Each of a vehicle's two oil-filled thrusters needs a shaft that carries motor rotor and propeller, so two are made a year. Measured from the front bearing's front face, the two 6001 bearings (12 mm bore) lie at 0 to 8 and 100 to 108 mm. The rotor, 16 mm bore, lies at 21 to 81 and slides on from the rear. A lip seal for a 12 mm shaft sits at 147 to 154, with sea water behind it. The propeller's plastic hub, 10 mm bore, fills 171 to 207, with a 2 mm M10 washer ahead of it and an M8 washer and lock nut behind. A 4 mm cross pin drives it at 175. The shaft turns at up to 1,000 rpm with 2.6 N·m at peak, and takes about 80 N of thrust either way.

Parts go on from both ends, so the diameters step down from the rotor outward. The shaft is turned from 316, because its rear end runs in sea water, and is 220 mm long.

A 19 mm collar stops the rotor, which is glued on a 15.96 mm seat. Shoulders behind the front bearing and ahead of the rear one pass thrust to the bearings in both directions. The journals are 12.01 mm for a light press; the seal land is 11.9 mm, so the rear bearing slides over it freely.

The hub's seat is 9.94 mm. Its shoulder is narrow, so the washer spreads the thrust over the plastic. The weakest place is the pin hole: 2.6 N·m on a net modulus of about 127 mm³ makes 20 MPa.

316 is soft for a lip seal, so the land must be checked for wear at each service.

The land alone doesn't lead the seal in. At the hub's shoulder it begins with a diameter of 11.5 mm, where a lip for a 12 mm shaft needs about 10 mm, and a longer taper would use up the washer's shoulder. So the seal goes on over a smooth, oiled sleeve, 10 mm inside and 11.5 mm outside, which is slipped over thread and seat up to the shoulder and drawn off afterwards. Its bore is 52 mm deep, for the 51 mm of shaft behind the shoulder, and closed at the end; there the nose tapers to 9 mm, where an open sleeve would end in a knife edge.

The part in CadQuery (millimetres):

```python
"""Surge shaft. z runs aft, and the front bearing's front face is at z = 139."""

import cadquery as cq

WASHER_T = 1.6
WASHERS = {4: (4.3, 9, 0.8), 6: (6.4, 12, WASHER_T), 8: (8.4, 16, WASHER_T), 10: (10.5, 20, 2)}
SURGE_BEARINGS = (139, 239)
BEARING_6001 = (12, 28, 8)
SURGE_STATOR_Z = (160, 220)
SURGE_HUB = (310, 346)
SURGE_SHAFT_END = 359
SURGE_ROTOR_BORE = 16
SURGE_SEAT_D = 10
SURGE_PIN_Z = 314
DRIVE_PIN = (4, 24)
JOURNAL_D, SEAL_LAND_D, HUB_SHOULDER = 12.01, 11.9, SURGE_HUB[0] - WASHERS[10][2]  # k5 for the bearings, h11 under the seal


def surge_shaft_profile():
    journal, land, body, seat = JOURNAL_D / 2, SEAL_LAND_D / 2, (SURGE_ROTOR_BORE - 0.04) / 2, (SURGE_SEAT_D - 0.06) / 2
    (start, rear), wide, thread = SURGE_BEARINGS, BEARING_6001[2], SURGE_HUB[1] - 3
    front = start + wide
    collar = [(body, front), (body, front + 3), (body + 1.5, front + 4.5), (body + 1.5, SURGE_STATOR_Z[0]), (body, SURGE_STATOR_Z[0])]
    return [(0, start), (journal - 0.5, start), (journal, start + 0.5), (journal, front), *collar, (body, rear - 0.5), (body - 0.5, rear), (journal, rear), (journal, rear + wide), (land, rear + wide + 1),
            (land, HUB_SHOULDER - 1), (land - 0.2, HUB_SHOULDER), (seat, HUB_SHOULDER), (seat, thread - 0.5), (seat - 0.5, thread), (4, thread), (4, SURGE_SHAFT_END - 0.8), (3.2, SURGE_SHAFT_END), (0, SURGE_SHAFT_END)]


def make_surge_shaft():
    """The seal goes on over a fitting sleeve, 11.5 mm outside, that is slipped up to the hub's shoulder."""
    shaft = cq.Workplane("XZ").polyline(surge_shaft_profile()).close().revolve(360, (0, 0, 0), (0, 1, 0))
    pin_hole = cq.Workplane("YZ", origin=(0, 0, SURGE_PIN_Z)).circle(DRIVE_PIN[0] / 2).extrude(SURGE_SEAT_D / 2, both=True)
    return shaft.cut(pin_hole)


result = make_surge_shaft()
```
